Close the open ends of a drone's landing runners. The runner is a laminate tube, 35 mm outside and 32 mm inside, sawn square, and its bore is free for 200 mm from the end. The cap keeps out mud and water, and cushions the end when the craft noses into the ground or is set down against a wall.

It must go in by hand pressure without tools or adhesive, and stay in through landings and carrying. The ground is 19.5 mm below the tube's axis. Keep above it, and project no more than 25 mm from the tube's end. Expect sunlight, farm chemicals in dilute spray, and −20 to 50 °C. Yearly need: 320.

EPDM suits sunlight, water and cold, and it can hold itself in the tube by its own squeeze. The cap is compression-moulded, parted at the shoulder, with a core pin for the hollow.

The plug is 33 mm across for a 32 mm bore and 20 mm long, so it is squeezed all round. A solid plug would hardly give under hand pressure. This one is hollow, with a 5 mm wall that can yield inward, and a 1 mm chamfer starts it in the tube.

Outside, the head is 34 mm across. It covers the tube's bore and part of its wall, but stays inside the tube's outer edge, so it doesn't catch when the runner slides. It projects 12 mm with a 3 mm rounded edge. The hollow runs 7 mm into the head and leaves a 5 mm end wall as the cushion.

The part in build123d (millimetres):

```python
"""Skid cap."""

from build123d import *

SKID_D = 35
SKID_WALL = 1.5
CAP_D, CAP_OUT, CAP_IN, CAP_WALL, CAP_GRIP = 33, 12, 20, 5, 1
UP = (Align.CENTER, Align.CENTER, Align.MIN)
DOWN = (Align.CENTER, Align.CENTER, Align.MAX)


def bore(d, depth):
    Cylinder(d / 2, depth, align=DOWN, mode=Mode.SUBTRACT)


CAP_PLUG_D = SKID_D - 2 * SKID_WALL + CAP_GRIP

with BuildPart() as cap:
    Cylinder(CAP_D / 2 + 0.5, CAP_OUT, align=UP)
    fillet(cap.edges().group_by(Axis.Z)[-1], 3)
    Cylinder(CAP_PLUG_D / 2, CAP_IN, align=DOWN)
    chamfer(cap.edges().group_by(Axis.Z)[0], 1)
    with Locations((0, 0, CAP_OUT - CAP_WALL)):
        bore(CAP_PLUG_D - 2 * CAP_WALL, CAP_OUT + CAP_IN)

result = cap.part
```
